The turning part of a rotary stage; cables pass through its middle. Heights are from the stage's underside.
- Bearings: two, 30 × 42 × 7, at 4 to 11 and 19 to 26. Between them a worm wheel, hub 8 long, bore 30, driven by a 2 × 2 × 6 key. A nut M27 × 0.5 clamps the stack from below, up to height 4.
- Housing: top at 27, with a 45 mm opening and an index line on +y, in line with the switch, at radius 30.5 to 34.
- Load plate: on a face at 32.5, four M5 × 12 screws on a 25 mm square through 7 mm; 3 mm dowels at ±24.
- Cable liner: 22.9 mm tube, with a flange 25 × 2.9 under the load plate.
- A 3 × 2 magnet passes a switch at radius 27.
- Torque 1.05 N m, tilting moment 4.2 N m. The angle should be readable.
- 120 a year.

A 23 mm bore inside 30 mm bearings leaves a hub wall of 3.5 mm, and only 1.6 at the thread's relief groove. That thin wall carries a fine thread and the tilting moment, so I choose C45 steel and turn table and hub in one piece.

The hub is 29.99 mm, a sliding fit: the nut clamps the inner rings against a 33.6 mm shoulder, and the stage comes apart by hand. The keyseat runs out at the hub's lower end, so the key slides in after the wheel. Its floor, at radius 13.8, just clears the thread's 13.5.

The disc is 60 mm across and 5 thick, 0.5 mm above the housing. A 44 mm boss beneath it gives the M5 holes 6.2 mm of thread. A recess 25.2 × 3 mm takes the liner's flange. Dowel and magnet holes go right through the disc. The rim has 72 marks, one each 5°. Without figures the twelve long ones look alike, and only a change of angle can be read, not the angle itself. So the long marks have figures from 0 (on +y, beside the magnet, so that the index reads 0 when the magnet is at the switch) to 330, running clockwise seen from above, engraved 1.5 mm high to the right of their lower ends. The short marks are 2.5 mm long and end 0.5 mm above the figures; at 3 mm they would touch them.

The part in CadQuery (millimetres):

```python
"""Table."""

import math
import cadquery as cq

EDGE = 0.5  # chamfer at the bore's lower end
LEAD_IN = 0.3  # chamfer on seats and shaft ends
DOWEL, DOWEL_PRESS = 3, 2.98
TICK_W = 1
TICK_DEEP = 0.2
TABLE_D, TABLE_Z, TABLE_TOP, TABLE_BORE = 60, 27.5, 32.5, 23
OPTIC_D, OPTIC_DEEP = 25.2, 3  # recess for the liner's flange; it would also seat a 25 mm optic, hence the name
TABLE_HOLES = [(x * 12.5, y * 12.5) for x in (-1, 1) for y in (-1, 1)]
TABLE_DOWELS = [(-24, 0), (24, 0)]
TABLE_TICKS, TABLE_TICK_L = 72, (2.5, 4.5)  # the short ones end above the figures
FIGURE_W, FIGURE_H, FIGURE_LINE = 0.9, 1.5, 0.2
FIGURE_ASIDE = (2.5, 4.8, 7.1)  # degrees from a long mark to the middle of each digit at its right
FIGURE_STROKES = {"0": "abcdef", "1": "bc", "2": "abdeg", "3": "abcdg", "4": "bcfg", "5": "acdfg", "6": "acdefg", "7": "abc", "8": "abcdefg", "9": "abcdfg"}  # lettered as on a seven-segment display
MAGNET_HOLE = 3.1
MAGNET_Y = 27
MAIN_D = 30
MAIN_B = 7
HUB_D = MAIN_D - 0.01  # g5: the inner rings slide on and the ring nut clamps them; only the outer rings are pressed
UPPER_BEARING_Z = 19
INNER_SHOULDER = 33.6
TABLE_BOSS, TABLE_BOSS_Z = 44, 26.3
HUB_THREAD = 27
HUB_END = 0.6
HUB_RELIEF = (26.2, 3.4, 4.4)
WORM_Z = 15
KEY_W = 2
KEY_L = 6
KEY_SEAT = 1.2
KEY_PLAY = 0.02


def turned(*profile):
    """A solid of revolution about z from (diameter, z) corners."""
    return cq.Workplane("XZ").polyline([(d / 2, z) for d, z in profile]).close().revolve(360, (0, 0, 0), (0, 1, 0))


def drilled(d, depth, mouth=0):
    """A hole down from z = 0 with a 140 degree point, and a 90 degree mouth of that diameter."""
    top = [(mouth, 0), (d, (d - mouth) / 2)] if mouth else [(d, 0)]
    return turned((0, 0), *top, (d, -depth), (0, -depth - d / 2 * math.tan(math.radians(20))))


def cut(body, tool, places):
    return body.cut(cq.Compound.makeCompound([tool.val().moved(place) for place in places]))


def table_outside():
    """(diameter, z) from the hub's end to the table's top."""
    c, (groove, low, high), shoulder = LEAD_IN, HUB_RELIEF, UPPER_BEARING_Z + MAIN_B
    return [(HUB_THREAD - 0.8, HUB_END), (HUB_THREAD, HUB_END + 0.4), (HUB_THREAD, low), (groove, low), (groove, high), (HUB_D - 2 * c, high), (HUB_D, high + c), (HUB_D, shoulder),
            (INNER_SHOULDER, shoulder), (INNER_SHOULDER, TABLE_BOSS_Z), (TABLE_BOSS, TABLE_BOSS_Z), (TABLE_BOSS, TABLE_Z), (TABLE_D - 2 * c, TABLE_Z), (TABLE_D, TABLE_Z + c),
            (TABLE_D, TABLE_TOP - c), (TABLE_D - 2 * c, TABLE_TOP)]


def table_ticks():
    """(angle, length) of the marks on the rim: one each 5 degrees, a long one each 30."""
    return [(k * 360 / TABLE_TICKS, TABLE_TICK_L[k % 6 == 0]) for k in range(TABLE_TICKS)]


def figure(digit):
    """A digit of straight strokes about the origin."""
    x, y = (FIGURE_W - FIGURE_LINE) / 2, (FIGURE_H - FIGURE_LINE) / 2
    middles = {"a": (0, y), "b": (x, y / 2), "c": (x, -y / 2), "d": (0, -y), "e": (-x, -y / 2), "f": (-x, y / 2), "g": (0, 0)}
    sketch = cq.Sketch()
    for stroke in FIGURE_STROKES[digit]:
        size = (FIGURE_W, FIGURE_LINE) if stroke in "adg" else (FIGURE_LINE, y + FIGURE_LINE)
        sketch = sketch.push([middles[stroke]]).rect(*size).reset()
    return sketch.clean()


def figure_places(digit):
    """Where this digit stands on the rim: 0 is on +y, and the figures run clockwise from there, level with the long marks' lower ends."""
    z = TABLE_TOP - TABLE_TICK_L[1] + FIGURE_H / 2
    return [cq.Location((0, 0, 0), (0, 0, 1), 90 - angle + aside) * cq.Location((TABLE_D / 2 - TICK_DEEP, 0, z))
            for angle in range(0, 360, 30) for aside, shown in zip(FIGURE_ASIDE, str(angle)) if shown == digit]


TABLE_TICK_R = TABLE_D / 2 + TICK_W / 2 - TICK_DEEP
KEY_SLOT = KEY_W + KEY_PLAY


def keyseat():
    """It runs out at the hub's end, so that the key slides in after the wheel."""
    end, floor = WORM_Z + KEY_L / 2, MAIN_D / 2 - KEY_SEAT
    return cq.Workplane("YZ", origin=(floor, 0, 0)).center(0, end / 2).slot2D(end, KEY_SLOT, 90).extrude(MAIN_D - floor)


c, seat = LEAD_IN, TABLE_TOP - OPTIC_DEEP
table = turned(*table_outside(), (OPTIC_D + 2 * c, TABLE_TOP), (OPTIC_D, TABLE_TOP - c), (OPTIC_D, seat), (TABLE_BORE, seat), (TABLE_BORE, HUB_END + EDGE), (TABLE_BORE + 2 * EDGE, HUB_END))
table = table.cut(
    cq.Workplane("XY", origin=(0, 0, TABLE_TOP))
    .pushPoints(TABLE_HOLES)
    .circle(5 / 2)
    .extrude(-(TABLE_TOP - TABLE_BOSS_Z + 0.5))
)
table = cut(table, drilled(DOWEL_PRESS, 6, DOWEL + 2 * c), [cq.Location((x, y, TABLE_TOP)) for x, y in TABLE_DOWELS])
table = cut(table, drilled(MAGNET_HOLE, 6), [cq.Location((0, MAGNET_Y, TABLE_TOP))])
for length in TABLE_TICK_L:
    angles = [math.radians(a) for a, mark in table_ticks() if mark == length]
    table = table.cut(
        cq.Workplane("XY", origin=(0, 0, TABLE_TOP))
        .pushPoints([(TABLE_TICK_R * math.cos(a), TABLE_TICK_R * math.sin(a)) for a in angles])
        .circle(TICK_W / 2)
        .extrude(-length)
    )
for digit in FIGURE_STROKES:
    table = cut(table, cq.Workplane("YZ").placeSketch(figure(digit)).extrude(1), figure_places(digit))
table = table.cut(keyseat())

result = table
```
